Hold a motor's speed-sensing stator and its circuit board, so that both can be turned 3 degrees each way and then clamped. Depths run back from the seat, a recess 60 mm wide and 2 mm deep. A 2.5 mm pin stands 3 mm out of it, 28.3 mm from the axis. Two 11 mm clamp heads, centred 34 mm from the axis, press on the rim, which should stand 1.5 mm out of the recess. The steel stator is 50.09 mm across and 10 mm long, and ends at 18 mm; its coils reach 6 mm further and 22.2 mm from the axis. Its tab, 3 mm wide, reaches 26.2 mm out, 90 degrees anticlockwise from the pin, seen from the shaft. A 58 mm board at 27.5 mm takes three M2.5 screws on a 51 mm circle, 40, 160 and 280 degrees further round. It runs at 110 °C; we need 5,000 a year.

Everything but the tab, the pin and three screws is round, so it is turned from 6061-T6 tube. The pilot flange and the stator's seat are cut in one chucking and run true to each other.

The flange is 59.96 mm across and 3.5 mm thick, so 1.5 mm stands out for the clamps. Behind it the body drops to 56 mm, which clears their heads by 0.5 mm. A notch 5.5 mm wide round the pin gives 1.5 mm each way, or 3 degrees at 28.3 mm.

The stator stops on a shoulder at 18 mm; the 46 mm bore behind clears its coils. Aluminium outgrows steel by about 0.05 mm at 110 °C, more than half of the 0.09 mm fit. So only a 5 mm land is tight, and the rest of the seat is bored to 50.2 mm for adhesive. A broached keyway takes the tab, and the board's threads are drilled from it.

The model, in build123d:

```python
"""Tacho carrier. The keyway on +x clocks the stack to the board's screws; the notch on -y takes the housing's pin."""

import math
from functools import cache
from build123d import *

SHIELD_L = 25.5
HOUSING_L = 120
HOUSING_X = -SHIELD_L
REAR_X = HOUSING_X - HOUSING_L
SLIP = 0.04
KEY = dict(wide=3, high=1.2, radius=0.5, play=0.2)  # the tab on each of the stator's laminations; the play of its keyway here is TACHO_KEY_PLAY
TIMING_PIN = (2.5, 6, 0.5)  # ISO 8752 spring pin: diameter, length, wall
WALL_T = 5  # bearing wall
TACHO = dict(outside=50, bore=27, opening=1.2, lip=14.2, bottom=21, tooth=1.8, sheets=20)
TACHO_REAR_X = -166.5
TACHO_TURN = -10
TACHO_KEY_PLAY = 0.05
TACHO_BOND = dict(d=50.2, land=5, ramp=0.5)  # the stack's seat is tight on a land at its shoulder; in front of that it holds epoxy
CARRIER = dict(flange=60, flange_t=3.5, outside=56, bore=46, long=27.5)
CARRIER_SUNK = 2
CARRIER_PIN = (28.3, TACHO_TURN - 90)  # radius and angle of the pin that clocks the carrier
CARRIER_NOTCH = dict(root=26.4, radius=2.1, deep=4)
TRIM = 3  # degrees each way that the carrier turns against the motor, and the board against the carrier
CARRIER_X = REAR_X - WALL_T + CARRIER_SUNK
BOARD_PCD = 51
BOARD_SCREW_ANGLES = (30, 150, 270)
BOARD_THREAD_DEEP = (6, 8)


def polar(radius, angle):
    return radius * math.cos(math.radians(angle)), radius * math.sin(math.radians(angle))


def tan(angle):
    return math.tan(math.radians(angle))


def rounded(points, plane=Plane.XY):
    """A closed outline through (x, y) or (x, y, corner radius)."""
    with BuildSketch(plane) as outline:
        Polygon(*[p[:2] for p in points], align=None)
        for x, y, radius in (p for p in points if len(p) > 2):
            fillet(outline.vertices().sort_by_distance((x, y, 0))[0], radius)
    return outline.sketch


def turned(points):
    """Half a section through the z axis, for revolve."""
    return rounded(points, Plane.XZ)


def tap_drill(thread):
    return {2.5: 2.05, 3: 2.5, 4: 3.3, 5: 4.2}[thread]


@cache
def tapped_hole(thread, deep, drilled):
    """A blind tapped hole from z = 0 down, with the drill's point."""
    core = tap_drill(thread) / 2
    with BuildPart() as hole:
        revolve(turned([(0, 0), (thread / 2, 0), (thread / 2, -deep), (core, -deep), (core, -drilled), (0, -drilled - core / tan(70))]), Axis.Z)
    return hole.part


TACHO_SHOULDER = TACHO_REAR_X - CARRIER_X
CARRIER_OUTSIDE = [((CARRIER["flange"] - SLIP) / 2 - 0.4, 0), ((CARRIER["flange"] - SLIP) / 2, -0.4), ((CARRIER["flange"] - SLIP) / 2, -CARRIER["flange_t"]),
                   (CARRIER["outside"] / 2, -CARRIER["flange_t"]), (CARRIER["outside"] / 2, 0.3 - CARRIER["long"]), (CARRIER["outside"] / 2 - 0.3, -CARRIER["long"])]
CARRIER_LAND = TACHO_SHOULDER + TACHO_BOND["land"]
CARRIER_BORE = [(TACHO_BOND["d"] / 2 + 0.4, 0), (TACHO_BOND["d"] / 2, -1), (TACHO_BOND["d"] / 2, CARRIER_LAND + TACHO_BOND["ramp"]), (TACHO["outside"] / 2, CARRIER_LAND),
                (TACHO["outside"] / 2, TACHO_SHOULDER), (CARRIER["bore"] / 2, TACHO_SHOULDER), (CARRIER["bore"] / 2, -CARRIER["long"])]
CARRIER_KEYWAY = (KEY["wide"] + 2 * TACHO_KEY_PLAY, TACHO["outside"] / 2 + KEY["high"] + 0.2)  # wide, and from the axis to its floor
CARRIER_HOLES = [polar(BOARD_PCD / 2, a - TACHO_TURN) for a in BOARD_SCREW_ANGLES]
CARRIER_NOTCH_W = TIMING_PIN[0] + round(2 * CARRIER_PIN[0] * math.radians(TRIM), 1)

with BuildPart() as carrier:
    revolve(turned(CARRIER_OUTSIDE + CARRIER_BORE[::-1]), Axis.Z)
    Box(CARRIER_KEYWAY[1], CARRIER_KEYWAY[0], CARRIER["long"], align=(Align.MIN, Align.CENTER, Align.MAX), mode=Mode.SUBTRACT)
    with BuildSketch():
        with Locations((0, -CARRIER_NOTCH["root"])):
            RectangleRounded(CARRIER_NOTCH_W, 10, CARRIER_NOTCH["radius"], align=(Align.CENTER, Align.MAX))
    extrude(amount=-CARRIER_NOTCH["deep"], mode=Mode.SUBTRACT)
    with Locations([Location((x, y, -CARRIER["long"]), (180, 0, 0)) for x, y in CARRIER_HOLES]):
        add(tapped_hole(2.5, *BOARD_THREAD_DEEP), mode=Mode.SUBTRACT)

result = carrier.part
```
